A rolling toy beetle needs three left legs that swing together as if walking, without touching the floor. 200,000 a year.

Datum: the axis of their pivot post at floor level, 25 mm left of the toy's midplane; x to the rear.
- Post 7.8 across, top at z 43.7, with a rest at z 35.4. A washer 10.5 across closes it.
- Drive: a plate at z 45 to 47 with a slot 3.6 wide, 15 inboard of the post. It moves ±2.6 along x with up to 10 N.
- Openings in the body's side at x -45 to -23.5, -11.5 to 12.5, and 28 to 65. Their backs lie 4.7 inboard, 3.5 outboard and 13.3 inboard. The rim of the body's dome closes them at z 44.
- Inside the body, stay between z 31.8 and the plate, except for what enters its slot, which may reach z 49. From x -22.7 to 23.2, wires, ribs and small wells stand up to z 35.5.
- Also inside: the gearbox, which reaches out to 8.9 inboard at x -15.7; a screw post 7.8 across at x 18, 10.7 outboard; another 5.2 across at x 25.8, 17.4 inboard; the switch's cradle, which from x 35.2 rearward reaches out to 17.3 inboard and up to z 43; and a loudspeaker at x 11, 25 inboard, whose back is 22.8 across at z 35.9 and its magnet 13.5 across up to z 37.8.
- Wing edges pass at z 39.5, 28 outboard at their widest but only about 6.5 beside the rear leg, at x 40.
- Nothing more than 50 outboard.
- 90 N pull on any leg.

Three legs on one spine need one pivot and one drive arm, and no leg has a joint of its own that could come loose. The lot is one moulding in polyamide 6 with 30% glass, because the pull on the legs rules out ABS, as the last paragraph shows.

The legs are hollow, open below and toward the body, so a plain core forms them. Their soles stay 2.5 mm off the floor. Side walls are 1.2 mm at the foot and grow to about 2.7 mm at the hip, where a pull bends most.

The spine is a tray from 35.5 to 43.5 mm high. Slanting webs between its pockets resist twist, and keels run under the outer hips. The hub is bored 8 mm for the 7.8 mm post and is as tall as the tray, to keep the legs from tipping.

The arm carries a 3.4 mm pin at 15 mm, so ±2.6 mm of drive swings the legs ±10°.

The pull of 90 N sets the material. I estimate that in ABS a foot bears 45 N, half of what is needed, and that 90 N sideways makes the hip yield. A leg that snaps leaves a sharp edge and a loose piece, so the legs must not go out in ABS. Polyamide 6 with 30% glass bears about 110 MPa when moist, against 45 for ABS, so by the same estimate a foot bears 45 × 110 / 45 = 110 N, which is 20 N more than the pull. The mould must be cut for that material's shrinkage and gated so that no weld line crosses a hip, and the first legs must be pulled with 90 N in every direction. Glass can also wear the post and the slot, so a life test must show that both last. The model below has the legs' finished sizes; shrinkage and gates belong in the mould's drawing.

CAD program (CadQuery, mm):

```python
"""Left legs, of polyamide 6 with 30% glass, at their finished sizes. The origin lies on the floor in the toy's midplane, 45 ahead of the pivot post and 25 inboard of it; x points to the rear, and outboard is -y."""

from math import cos, radians, sin, tan
import cadquery as cq

PIN_DRAFT = 0.6  # on bosses, ribs and cores
EDGE_LEAN = 2.5  # on the edges of openings, where a mould's halves shut on each other
SHELL_LEAN = 0.04  # the share by which a shell narrows over its height, for draft at its rim
PLAY = 0.2  # between mouldings that run on each other
LEAD_IN = 0.3
CAP_FULL = 2.2
SOLE, HIP, ROCKER_T = 2.5, 37.5, 2
PIVOT_X = 45
PIVOT_Y = 25
ROCKER_ARM = 15
LEGS = [(10, -30, -10), (45.5, -37, 2), (85, -23.5, 20)]  # left side: the thigh's middle, and the foot's turn toward the tail
SHIN = [(SOLE, 21), (8, 19), (11.5, 15), (14.5, 10.6), (20, 8.5), (30, 7.3), (HIP + 0.3, 5.2)]  # a leg's outer line: height and reach
BOOT_W, THIGH_TAPER, HIP_TAPER = 16.4, 1, 1.2  # across the sole, and what each side loses toward the hip
BOOT_BACK, TOE_AT, TOE_R, TOE_H, INSTEP_R = 14, 17, 8.7, 11.5, 5
HEEL = [(-2.1, 13.5), (0.9, 6), (8.1, 2.1)]  # an arc: out from the leg's open side, and height
INBOARD = [(-7, 10), (-7, -31.4), (18.9, -28.3), (33.8, -33.4), (57.1, -33.4), (73.8, -28.7), (75, -22.1), (103, -22.9), (103, 10)]  # the legs' open inner side
BACKS = (1, 3, 6)  # the corners at which the three legs' backs begin
SPINE_INSIDE = [(5.3, -21.4), (20, -19.6), (58, -20.5), (72, -16), (83, -15.7)]
SPINE_FLOOR = [(88.6, -19.6), (90.4, -23), (76, -23), (74, -20.3), (70, -26), (62, -28.2), (55, -32), (53, -33), (35, -33), (20, -27.5), (16, -31), (3.6, -31), (3.6, -25)]  # the outer edges of floor and walls
SPINE_WALL = [(83, -19.7), (81.4, -20.3), (81.8, -25), (79.5, -25.4), (77.8, -20.2), (73.8, -20.2), (69.9, -25.9), (62, -28.1), (55, -31.6), (51, -31.6), (50.6, -39), (40.4, -39), (40, -31.6), (34.4, -31.6), (19, -26.6),
              (16, -26.9), (14, -33), (4.3, -31.3)]
SPINE_POCKETS = [[(7, -22.8), (13.8, -22), (12.6, -25.2), (6.7, -25.2)], [(6.6, -26.6), (12.8, -26.6), (11.2, -34), (6, -34)], [(16.6, -21.6), (24.4, -21.3), (19.8, -24.4), (15.6, -24.2)],
                 [(26.6, -21.8), (32.2, -29.2), (22, -25.8)], [(28.8, -21.4), (39, -21.7), (34.3, -28.8)], [(38.8, -25.6), (39.4, -30.1), (35.8, -30.1)], [(42.8, -31), (48.2, -31), (48.2, -40), (42.8, -40)],
                 [(51, -21.9), (59.4, -21.8), (55.2, -29.4), (51.2, -30)], [(61.4, -22.2), (66.2, -25.4), (57.6, -28.6)], [(62.6, -20.6), (71.2, -18), (68.4, -24.6)]]
HIP_SLOPES = [(0, 18, 28, 34), (38, 53, 32, 40.5), (77, 90, 19.8, 26)]  # the tray falls to each thigh: x from, to, y from, to
KEELS = [[(3.6, -25.6), (20, -23.4), (20, -26.6), (3.6, -29)],  # under the outer hips
         [(68.5, -17.4), (72, -16), (83, -15.7), (88.6, -19.6), (90.4, -23), (87.6, -23), (83.5, -19.7), (79.5, -19.8), (79.5, -23), (76, -23), (74, -20.3), (69.5, -21.1)]]
KEEL_Z, LEG_WALL, THIGH_THICKER = 32.2, 1.2, 1.6  # the thighs' walls grow toward the hip
SPINE_Z, SPINE_TOP = HIP - ROCKER_T, 43.5
PIVOT_D, LEG_HUB_D, ARM_W, ARM_Z, ARM_WALL = 7.8, 12.2, 6.5, 36.5, 1.9
PIN_D = 3.4
SLIDER_Z = 45
SLIDER_T = 2
LEG_PIN_TOP = SLIDER_Z + SLIDER_T + 1.4


def slope(degrees):
    return tan(radians(degrees))


def post(x, y, d, root, tip):
    """An upright boss or core pin, d across at its tip and drafted from there to its root."""
    length = tip - root
    return cq.Solid.makeCone(d / 2 + length * slope(PIN_DRAFT), d / 2, length, cq.Vector(x, y, root), cq.Vector(0, 0, 1))


def bore(x, y, d, mouth, end):
    """A pin hole with a lead-in at its mouth."""
    at, up = cq.Vector(x, y, mouth), cq.Vector(0, 0, 1)
    hole = cq.Workplane(obj=cq.Solid.makeCylinder(d / 2, end - mouth, at, up))
    return hole.union(cq.Solid.makeCone(d / 2 + LEAD_IN, d / 2, LEAD_IN, at, up))


def outline(points, z):
    """A closed polygon at this height."""
    return cq.Wire.makePolygon([cq.Vector(x, y, z) for x, y in points], close=True)


def sunk(wire, depth):
    """A block that hangs from a level outline and narrows downward by its draft."""
    tip = wire.offset2D(-depth * slope(PIN_DRAFT), "intersection")[0].translate(cq.Vector(0, 0, -depth))
    return cq.Solid.makeLoft([wire, tip], True)


def arch(full, steps):
    """Shares of width and height along a quarter section; full: 2 an ellipse, 3 nearly square."""
    turns = [radians(90 * k / steps) for k in range(steps + 1)]
    sizes = [(cos(t) ** full + sin(t) ** full) ** (-1 / full) for t in turns]
    return [(s * cos(t) * (1 - SHELL_LEAN * s * sin(t)), s * sin(t)) for s, t in zip(sizes, turns)]


def cap(radius, height, inset=0):
    """A round dome on z = 0; an inset one runs past its base."""
    radius, height = radius - inset, height - inset
    points = [(wide * radius, high * height) for wide, high in arch(CAP_FULL, 8)]
    lean = SHELL_LEAN * radius / height
    section = cq.Workplane("XZ").moveTo(*points[0]).spline(points[1:], tangents=[(-lean, 1), (-1, 0)], includeCurrent=True)
    if inset:
        section = section.lineTo(0, -1).lineTo(radius + lean, -1)
    else:
        section = section.lineTo(0, 0)
    return section.close().revolve(360, (0, 0, 0), (0, 1, 0))


def boot(inset=0):
    """A leg with its foot toward +x, as one solid; inset, the room in it."""
    shin, back, sections = cq.Edge.makeSpline([cq.Vector(reach, 0, z) for z, reach in SHIN]), -BOOT_BACK - inset, []
    for k in range(15):
        on_shin = shin.positionAt(k / 14)
        point = on_shin - cq.Vector(0, 1, 0).cross(shin.tangentAt(k / 14)) * inset
        reach, z = point.x, on_shin.z - inset if k in (0, 14) else point.z
        high = (z - SOLE) / (HIP - SOLE)
        half = BOOT_W / 2 - inset - THIGH_TAPER * high - HIP_TAPER * high ** 8 - THIGH_THICKER * inset / LEG_WALL * high ** 2
        section = (
            cq.Workplane("XY", origin=(0, 0, z))
            .moveTo(reach - half, -half)
            .threePointArc((reach, 0), (reach - half, half))
            .lineTo(back, half)
            .lineTo(back, -half)
            .close()
        )
        sections.append(section.val())
    leg = cq.Workplane(obj=cq.Solid.makeLoft(sections)).union(cap(TOE_R, TOE_H, inset).translate((TOE_AT, 0, SOLE)))
    if not inset:
        # the seam between shin and toe
        leg = leg.edges(cq.selectors.NearestToPointSelector((TOE_AT - 3, 0, SOLE + TOE_H / 2))).fillet(INSTEP_R)
    return leg


def boots(inset=0):
    """The left side's three legs."""
    leg = boot(inset)
    first, second, third = [leg.rotate((0, 0, 0), (0, 0, 1), turn - 90).translate((x, y, 0)) for x, y, turn in LEGS]
    return first.union(second).union(third)


def inboard(top):
    """All on the body's side of the legs' open backs."""
    return cq.Workplane("XY").polyline(INBOARD).close().extrude(top, taper=EDGE_LEAN)


def heels():
    """What rounds the three heels."""
    rounds = []
    for (x, y, _), corner in zip(LEGS, BACKS):
        start, end = [cq.Vector(*point) for point in INBOARD[corner:corner + 2]]
        along = (end - start).normalized()
        middle = start + along * along.dot(cq.Vector(x, y) - start)
        rounds.append(
            cq.Workplane(cq.Plane(middle, along.cross(cq.Vector(0, 0, 1)), along * -1))
            .moveTo(*HEEL[0])
            .threePointArc(HEEL[1], HEEL[2])
            .lineTo(HEEL[2][0], 1)
            .lineTo(HEEL[0][0], 1)
            .close()
            .extrude(TOE_R + 3, both=True)
        )
    return rounds


def arm(inset, start, end):
    """The arm that the slider swings."""
    grow = (end - start) * slope(PIN_DRAFT)
    root = LEG_HUB_D / 2 - PIVOT_Y - (0 if inset else ARM_W / 2)
    tip = ROCKER_ARM - PIVOT_Y + ARM_W / 2 - inset
    sides = cq.Sketch().rect(ARM_W - 2 * inset + 2 * grow, tip - root + 2 * grow).vertices().fillet(ARM_W / 2 - inset - 0.1 + grow)
    return cq.Workplane("XY", origin=(PIVOT_X, (root + tip) / 2, start)).placeSketch(sides).extrude(end - start, taper=PIN_DRAFT)


def make_left_legs():
    pin_y = ROCKER_ARM - PIVOT_Y

    # joins the three legs inside the belly
    floor = cq.Workplane("XY", origin=(0, 0, SPINE_Z)).polyline(SPINE_INSIDE + SPINE_FLOOR).close().extrude(HIP - SPINE_Z)
    for keel in KEELS:
        floor = floor.union(sunk(outline(keel, HIP), HIP - KEEL_Z))
    floor = floor.intersect(inboard(HIP + 1).union(boots(LEG_WALL / 2)))

    tray = (
        cq.Workplane("XY", origin=(0, 0, HIP))
        .polyline((SPINE_INSIDE + SPINE_WALL)[::-1])
        .close()
        .extrude(SPINE_TOP - HIP, taper=PIN_DRAFT)
    )
    for corners in SPINE_POCKETS:
        pocket = cq.Face.makeFromWires(outline(corners, SPINE_TOP))
        pocket = pocket.fillet2D(0.5, pocket.Vertices())
        tray = tray.cut(sunk(pocket.outerWire(), SPINE_TOP - HIP))
    for x0, x1, y0, y1 in HIP_SLOPES:
        tray = tray.cut(
            cq.Workplane("YZ", origin=(x0, 0, 0))
            .polyline([(-y0, SPINE_TOP), (-y1, HIP + 0.3), (-y1, SPINE_TOP)])
            .close()
            .extrude(x1 - x0)
        )

    legs = boots().cut(boots(LEG_WALL)).cut(inboard(HIP + 1))
    for heel in heels():
        legs = legs.cut(heel)
    legs = legs.union(floor).union(tray)
    legs = legs.union(post(PIVOT_X, -PIVOT_Y, LEG_HUB_D, SPINE_Z, SPINE_TOP)).union(arm(0, ARM_Z, SPINE_TOP))

    shoulder = cq.Workplane("XY", origin=(PIVOT_X, pin_y, SPINE_TOP)).circle((ARM_W - 0.6) / 2).extrude(SLIDER_Z - PLAY - SPINE_TOP)
    pin = (
        cq.Workplane("XY", origin=(PIVOT_X, pin_y, SLIDER_Z - PLAY))
        .circle(PIN_D / 2)
        .extrude(LEG_PIN_TOP - SLIDER_Z + PLAY)
        .faces(">Z")
        .edges()
        .chamfer(0.8)
    )
    legs = legs.union(shoulder).union(pin)

    return (
        legs.cut(post(PIVOT_X, -PIVOT_Y, PIVOT_D + PLAY, SPINE_Z, SPINE_TOP))
        .cut(bore(PIVOT_X, -PIVOT_Y, PIVOT_D + 2 * PLAY, SPINE_Z, SPINE_Z + 0.5))
        .cut(arm(ARM_WALL, ARM_Z, SPINE_TOP - ARM_WALL))
    )


result = make_left_legs()
```
